A circuit board that reads the angle sensors of a ride arm needs a housing on the arm's turning column. Take the middle of four M6 bosses as the datum; they stand at ±30 mm front to back and ±137 mm across, all at one height.

Two cast cheeks limit the width to 320 mm, and they end 60 mm behind the datum. Seven screened cables of 6.8 mm come from the front, through a window 250 mm wide and 56 high, centred 50 mm above the bosses. Each needs an M16 gland that grips its screen.

The board is 86 × 250 × 1.6 mm. Its six holes lie at ±37 mm front to back, and at -119, -17 and +119 mm across. It must stand clear of metal. A separate lid will slip over the open top and is screwed on from behind with two M4 screws, 100 mm to each side. Dry hall, twelve a year.

Seven glands in a row, a board and a lid suit an open tray, laser-cut and folded from 1.9 mm mild steel. At twelve a year a folded blank needs no tool of its own.

The tray is 100 × 300 mm and 80 high, which leaves 10 mm to each cheek. The gland holes are 16.3 mm, at 34 mm pitch and 50 mm height, so the row faces the window and a nut of 20 mm across flats turns freely between its neighbours.

Six 4.2 mm holes in the floor take pressed-in standoffs. The mounting holes lie beyond the board's ends, so its screws and the box's stay apart. Two 5.4 mm holes in the rear wall take self-clinching M4 nuts, as 1.9 mm is too thin for a good thread. The corners are left open by a narrow gap, which widens at the floor to a notch 6.75 mm square, where the bends meet. That is enough indoors.

CAD program (CadQuery, mm):

```python
"""Resolver box."""

import cadquery as cq

CLEAR = {3: 3.4, 4: 4.5, 5: 5.5, 6: 6.6, 8: 9, 10: 11, 12: 13.5, 16: 17.5, 20: 22, 24: 26}  # ISO 273, medium
CLINCH = {4: (5.4, 7.9, 2), 6: (8.7, 11, 4)}  # self-clinching nuts: hole, body, height
RDC_BOX = (100, 300, 80)
RDC_T = 1.9
RDC_SCREWS = (60, 274)
GLAND_PITCH = 34
GLAND_Z = 50
LID_SCREW_Y = 100
BOARD_HOLES = [(x, y) for x in (-37, 37) for y in (-119, -17, 119)]


def tray(size, t, notch=2, seam=0.3):
    """A floor on z = 0 with four walls folded up on a radius of 1.5 thicknesses; above the bends they close at the corners."""
    w, d, h = size
    r = 2.5 * t
    body = cq.Workplane("XY")
    for plane, half, length in (("XZ", w / 2, d / 2), ("YZ", d / 2, w / 2)):
        folded = (
            cq.Workplane(plane)
            .moveTo(-half, h)
            .vLineTo(r)
            .tangentArcPoint((r - half, 0), relative=False)
            .hLineTo(half - r)
            .tangentArcPoint((half, r), relative=False)
            .vLineTo(h)
            .hLineTo(half - t)
            .vLineTo(r)
            .tangentArcPoint((half - r, t), relative=False)
            .hLineTo(r - half)
            .tangentArcPoint((t - half, r), relative=False)
            .vLineTo(h)
            .close()
            .extrude(length - r - notch, both=True)
        )
        walls = (
            cq.Workplane(plane)
            .pushPoints([(x, (r + notch + h) / 2) for x in (t / 2 - half, half - t / 2)])
            .rect(t, h - r - notch)
            .extrude(length - t - seam, both=True)
        )
        body = body.add(folded) if not body.vals() or not isinstance(body.val(), cq.Shape) else body.union(folded)
        body = body.union(walls)
    return body


LID_SCREWS = [(-LID_SCREW_Y, 0), (LID_SCREW_Y, 0)]
LID_Z, LID_SCREW_Z = RDC_BOX[2] + 2.5 * RDC_T, 15

screw_holes = cq.Workplane("XY").rarray(*RDC_SCREWS, 2, 2).circle(CLEAR[6] / 2).extrude(RDC_T)
gland_holes = (
    cq.Workplane("YZ", origin=(-RDC_BOX[0] / 2, 0, GLAND_Z))
    .rarray(GLAND_PITCH, 1, 7, 1)
    .circle(16.3 / 2)
    .extrude(RDC_T)
)
board_holes = cq.Workplane("XY").pushPoints(BOARD_HOLES).circle(4.2 / 2).extrude(RDC_T)
lid_holes = (
    cq.Workplane("YZ", origin=(RDC_BOX[0] / 2 - RDC_T, 0, LID_Z - LID_SCREW_Z))
    .pushPoints(LID_SCREWS)
    .circle(CLINCH[4][0] / 2)
    .extrude(RDC_T)
)

# for indoors, without the seals of IP65
box = tray(RDC_BOX, RDC_T).cut(screw_holes).cut(gland_holes).cut(board_holes).cut(lid_holes)

result = box
```
